- This is the fixed inner wall of a robot's hollow turning joint. Cables run inside it and gear oil stands outside.
- Datum: top face of the cast neck that holds it. Heights are upward.
- Neck: 115 H7 bore, 40 mm deep, open below, with a 0.8 mm chamfer at its upper mouth. The joint must be oil-tight.
- From 6 to 173 mm up, a gear tube with a 120 mm bore spins round it at about 600 rpm.
- From 190 to 202 mm, a lip seal 115 × 140 × 12 in the turning frame runs on it, at 100°/s. The frame comes down over the sleeve at assembly.
- The cables twist and rub inside, and need 95 mm clear.
- No outside load. 400 a year.

Two fits decide this piece: a tight seat at the foot and a seal track near the top. I turn it from C45 tube, induction-harden the seal track to at least 45 HRC, and grind both.

The seat is 115.07 mm over 40 mm. In an H7 bore that is always a press fit, so it holds the sleeve and keeps the oil in without a further seal. A collar of 122 × 4 mm lands on the neck and sets the height. A collar of 118 mm would have no face to land on: its flat underside would end at 116.5 mm, and the neck's chamfer opens to 116.6 mm. At 122 mm it bears on a ring 1.9 mm wide, and still lies 2 mm below the gear tube.

Above it the outside is 115 mm. That suits the seal and leaves 2.5 mm all round to the spinning tube. The sleeve ends at 207 mm, 5 mm past the seal. A 0.8 mm chamfer there would be too small to lead the lip on: the frame can come down as much as 2.5 mm off centre, and the end would then fold or cut the lip. So this end has a smooth taper to 109.5 mm, at 30° to the axis and 4.8 mm long. It stops just short of the seal and leaves a rim of 0.95 mm beside the bore's chamfer. The tip is 2.75 mm smaller all round than the seal track, so it enters the mouth of the seal even 2.5 mm off centre. The relaxed lip is a little tighter than the track and may touch the tip, so I polish the taper and round its edges.

The bore is 106 mm. It gives the cables more than they ask and leaves a 4.5 mm wall. Both ends of the bore are chamfered too, because the cables move across them.

CAD program (FreeCAD, mm):

```python
"""Cable sleeve. z points up from its lower end, which lies 40 mm below the neck's top face."""

import math
import FreeCAD as App
import Part
from FreeCAD import Vector

LEAD_IN = 0.8


def tight(d):
    """A ground shaft for a press fit in an H7 bore: larger by twice that bore's tolerance."""
    return d + (0.04 if d <= 30 else 0.05 if d <= 50 else 0.06 if d <= 80 else 0.07)


NECK_FLANGE = 40
SLEEVE_D = 115
SEAL_TAPER = (109.5, 30)  # diameter at the upper end, degrees to the axis; polished, with rounded edges
COLLAR_D, COLLAR_H = 122, 4  # the collar lands outside the neck's chamfer
BORE_D = 106
LENGTH = 247

seat, collar, sleeve, bore = tight(SLEEVE_D) / 2, COLLAR_D / 2, SLEEVE_D / 2, BORE_D / 2
collar_top = NECK_FLANGE + COLLAR_H
end = SEAL_TAPER[0] / 2
taper_start = LENGTH - (sleeve - end) / math.tan(math.radians(SEAL_TAPER[1]))

# (radius, z) of each side, from the lower end up
outside = [
    (seat - LEAD_IN, 0),
    (seat, LEAD_IN),
    (seat, NECK_FLANGE),
    (collar - LEAD_IN, NECK_FLANGE),
    (collar, NECK_FLANGE + LEAD_IN),
    (collar, collar_top - LEAD_IN),
    (collar - LEAD_IN, collar_top),
    (sleeve, collar_top),
    (sleeve, taper_start),
    (end, LENGTH),
]
inside = [
    (bore + LEAD_IN, 0),
    (bore, LEAD_IN),
    (bore, LENGTH - LEAD_IN),
    (bore + LEAD_IN, LENGTH),
]

points = [Vector(r, 0, z) for r, z in inside + outside[::-1]]
profile = Part.Face(Part.makePolygon(points + points[:1]))

result = profile.revolve(Vector(0, 0, 0), Vector(0, 0, 1), 360)
Part.show(result)
```
